The tank cap of a spraying drone has a small filling hole in its raised grip, so that a hose can fill the tank without the cap being unscrewed. Make the closure for that hole. A gloved hand must open it, and it must never get lost in the field.

From the centre of the hole, on the grip's flat top: the hole is 34 mm across in a 2.5 mm wall. A free 6 mm hole lies 52 mm to one side, in the cap's lower deck, which is also 2.5 mm thick. The deck's top is 25.5 mm below the datum. The grip reaches 36 mm from the centre at its top and 38 mm at its foot.

It has to hold back splashing pesticide in flight. Venting is done elsewhere. 20,000 a year.

Sealing, snapping in and staying attached can all be one soft piece, so I mould it in TPE, with no separate gasket or chain.

The plug's wall is 34.5 mm across where it passes the hole, so it is squeezed by 0.5 mm and seals. Just below the wall it swells to 35.4 mm, and that bead holds it against splashing. It is hollow and tapers to its lower end, so it yields as it is pushed in.

A 2.5 mm flange covers the hole and runs out into a tab 44 mm from the centre. Three ribs on the tab give a glove some grip.

On the other side an 8 mm wide strap reaches the free hole. A peg goes down 25.5 mm to the deck and through it. The 6 mm hole opens into the tank, and in it a 6 mm peg would have no squeeze and let pesticide seep out. So the peg is 6.5 mm thick through the deck, squeezed by 0.5 mm like the plug. Under the deck sits a barb 8 mm across, whose flat upper face catches 1 mm a side; a 7 mm barb with a sloping face would hold by only 0.5 mm a side, and a hard tug could draw it back through. A 15 mm tail below the barb pulls it through from under the cap, while the cap is off the tank. The flat face can't be drawn up out of a plain cavity, so two slides in the mould close round the peg.

CAD program (FreeCAD, mm):

```python
"""Filler plug. A bead holds it in the cap, and its tether ends in a barbed peg."""

import math

import FreeCAD as App
import Part
from FreeCAD import Vector

CAP_WALL = 2.5
KNOB_H = 28
PLUG_D = 34
TETHER = 52


def outline(points):
    """A face through (x, y, corner radius)."""
    corners = []
    for i, (x, y, radius) in enumerate(points):
        p = Vector(x, y, 0)
        to_last = (Vector(*points[i - 1][:2], 0) - p).normalize()
        to_next = (Vector(*points[(i + 1) % len(points)][:2], 0) - p).normalize()
        half = to_last.getAngle(to_next) / 2
        inward = (to_last + to_next).normalize()
        trim = radius / math.tan(half)
        middle = p + inward * (radius / math.sin(half) - radius)
        corners.append((p + to_last * trim, middle, p + to_next * trim))
    edges = []
    for i, (start, middle, end) in enumerate(corners):
        edges.append(Part.Arc(start, middle, end).toShape())
        edges.append(Part.LineSegment(end, corners[(i + 1) % len(corners)][0]).toShape())
    return Part.Face(Part.Wire(edges))


def slot(a, b, w):
    a, b = Vector(*a, 0), Vector(*b, 0)
    along = (b - a).normalize() * (w / 2)
    side = Vector(-along.y, along.x, 0)
    return Part.Face(Part.Wire([
        Part.LineSegment(a - side, b - side).toShape(),
        Part.Arc(b - side, b + along, b + side).toShape(),
        Part.LineSegment(b + side, a + side).toShape(),
        Part.Arc(a + side, a - along, a - side).toShape(),
    ]))


def prism(face, z0, z1):
    """The face at z0, drawn out to z1."""
    return face.translated(Vector(0, 0, z0)).extrude(Vector(0, 0, z1 - z0))


def spun(profile):
    """A solid of revolution about z from (r, z)."""
    points = [Vector(r, 0, z) for r, z in profile]
    face = Part.Face(Part.makePolygon(points + points[:1]))
    return face.revolve(Vector(0, 0, 0), Vector(0, 0, 1), 360)


plate = prism(outline([(-26, -26, 25), (16, -26, 25), (44, -10, 7), (44, 10, 7), (16, 26, 25), (-26, 26, 25)]), 0, 2.5)
tether = prism(slot((-TETHER, 0), (-20, 0), 8), 0, 2.5)
ribs = [prism(slot((x, -7), (x, 7), 1.6), 2.5, 3.3) for x in (26, 31, 36)]
bead = spun([(PLUG_D / 2 - 2.6, 0), (PLUG_D / 2 + 0.25, 0), (PLUG_D / 2 + 0.25, -CAP_WALL), (PLUG_D / 2 + 0.7, -CAP_WALL - 0.8), (PLUG_D / 2 - 0.6, -8), (PLUG_D / 2 - 2.2, -8)])
# The peg is squeezed in the deck's 6 mm hole; the tail pulls its flat-faced barb through
peg = spun([(0, 0), (3.4, 0), (3.25, CAP_WALL - KNOB_H), (3.25, -KNOB_H), (4, -KNOB_H), (4, -KNOB_H - 1), (2, -KNOB_H - 5), (1.8, -KNOB_H - 20), (0, -KNOB_H - 20)]).translated(Vector(-TETHER, 0, 0))

result = plate.multiFuse([tether, *ribs, bead, peg]).removeSplitter()
Part.show(result)
```
